For a servo motor fed from a 220 V drive:
- Insulates one steel stator tooth from the coil wound round it.
- Tooth: 4.0 wide, 38.0 long, 7.1 high from its tip to the yoke. Its edges are stamped.
- Coil former: two end flanges and a wall over each end of the tooth, open along the tooth's long sides. Its opening is 4.74 x 38.84 at one mouth, tapers to 4.62 x 38.72 at the other, and is 6.97 deep.
- The coil, 60 turns of 0.47 mm wire, lies directly on this part along both long sides. Every tenth of a millimetre here is lost to copper.
- Insulation class F; about 118 °C expected.
- Twelve a motor, 360,000 a year.

Copper wants the space, so the insulation must be thin, and a gap in it would let the coil touch the tooth's stamped edge. A folded strip has a seam. I use a closed rectangular tube, wound from polyester film faced with aramid paper for class F and cut to length.

The wall is 0.2 mm. A moulded wall of 0.8 would take another 0.6 from the coil on each side. The inside is 4.2 x 38.3, which slides over the tooth with 0.1 a side across and 0.15 at the ends. The outside is 4.6 x 38.7, so it goes in at the former's wide mouth and just fits the narrow one.

A length of 6.9 almost fills the 6.97 depth. The liner's edges therefore lie beneath both flanges, and the coil cannot reach the tooth past them. Small corner radii, 0.2 inside and 0.4 outside, suit winding on a rectangular mandrel.

The model, in build123d:

```python
"""Slot liner. A length of wound film tube that lines the whole tooth without a seam. Its edges lie under the bobbin's flanges."""

from build123d import *

GLUE_GAP = 0.03
SHEET_T = 0.5
SHEETS = 76
STACK_L = SHEETS * SHEET_T
TOOTH_W = 4
TIP_BACK = 18.3
YOKE_FACE = 25.4
BOBBIN_PLAY = 0.1
BOBBIN_END_PLAY = 0.15
LINER_T = 0.2
LINER_W = 6.9
BOBBIN_X = (TIP_BACK + GLUE_GAP, YOKE_FACE - BOBBIN_PLAY)
LINER_BORE = (TOOTH_W + 2 * BOBBIN_PLAY, STACK_L + 2 * BOBBIN_END_PLAY)
LINER_OUTSIDE = [size + 2 * LINER_T for size in LINER_BORE]

with BuildPart() as liner:
    with BuildSketch(Plane.YZ.offset(BOBBIN_X[1])):
        RectangleRounded(*LINER_OUTSIDE, 2 * LINER_T)
        RectangleRounded(*LINER_BORE, LINER_T, mode=Mode.SUBTRACT)
    extrude(amount=-LINER_W)

result = liner.part
```
